Finger and thumb turn a toy's winding key by this grip, with up to 150 N mm when the spring is full. It stands in the slotted end of a 4.6 mm round stem, in a slot 0.8 mm wide and 3.4 mm deep, whose cheeks can be staked inward over a 1.4 mm circle centred 1.7 mm above the slot's bottom. It should look like an old clockwork key, and 50,000 are needed a year.

The slot sets the thickness, so the wings are blanked from 0.8 mm steel and zinc-plated yellow. Two round lobes of 8.4 mm make a grip 21.4 mm wide, each pierced with a 2.8 mm hole for the look of an old key.

The lobes' centres are 13 mm apart, so 150 N mm takes 150/13 = 11.5 N from each finger. That force bends the plate where it leaves the stem, 4.2 mm inward. If only the 3.4 mm held in the slot carried it, the stress would be about 134 MPa, just below the 140 MPa at which this steel may yield. The bridge therefore rises to 7 mm, so that metal above the slot helps.

A 1.4 mm hole takes the staked cheeks.

The model, in build123d:

```python
"""Key wings."""

import math
from build123d import *

KEY_D = 4.6
KEY_FORK = 3.4
KEY_PEG = 1.4
KEY_T, KEY_LOBE, KEY_SPAN, KEY_EYE, KEY_RISE, KEY_BRIDGE = 0.8, 8.4, 21.4, 2.8, 5.6, 7


def polar(r, degrees, centre=(0, 0)):
    return centre[0] + r * math.cos(math.radians(degrees)), centre[1] + r * math.sin(math.radians(degrees))


def outline(corners):
    """A face through corners (u, v) or (u, v, radius)."""
    if sum(a[0] * b[1] - a[1] * b[0] for a, b in zip(corners, [*corners[1:], corners[0]])) < 0:
        corners = corners[::-1]
    points, ends, edges = [Vector(c[0], c[1]) for c in corners], [], []
    for k, corner in enumerate(corners):
        way_in, way_out = (points[k] - points[k - 1]).normalized(), (points[(k + 1) % len(points)] - points[k]).normalized()
        reach = corner[2] * math.tan(math.radians(way_in.get_angle(way_out)) / 2) if len(corner) > 2 else 0
        ends.append((points[k] - way_in * reach, points[k] + way_out * reach, way_in))
    for (_, last, _), (start, end, way_in) in zip([ends[-1], *ends], ends):
        if (start - last).dot(way_in) < -1e-6:
            raise ValueError(f"no room for the radius near {start}")
        edges += [Edge.make_line(last, start)] if (start - last).length > 1e-6 else []
        edges += [Edge.make_tangent_arc(start, way_in, end)] if (end - start).length > 1e-6 else []
    return Sketch([Face(Wire(edges))])


def both_sides(half):
    """The corners of one half, and their mirror images about u = 0."""
    return [*half, *[(-c[0], *c[1:]) for c in reversed(half)]]


def key_wings_flat():
    """Two pierced lobes on a bridge; v runs along the stem, from the bottom of its fork."""
    lobes = [(s * (KEY_SPAN - KEY_LOBE) / 2, KEY_RISE) for s in (1, -1)]
    with BuildSketch() as flat:
        add(outline(both_sides([(KEY_D / 2, 0), (KEY_D / 2 + 0.6, 0.9, 1), polar(KEY_LOBE / 2, -83, lobes[0]), (lobes[0][0], KEY_BRIDGE)])))
        with Locations(*lobes):
            Circle(KEY_LOBE / 2)
            Circle(KEY_EYE / 2, mode=Mode.SUBTRACT)
        with Locations((0, KEY_FORK / 2)):
            Circle(KEY_PEG / 2, mode=Mode.SUBTRACT)
    return flat.sketch


with BuildPart() as wings:
    extrude(key_wings_flat(), KEY_T)

result = wings.part
```
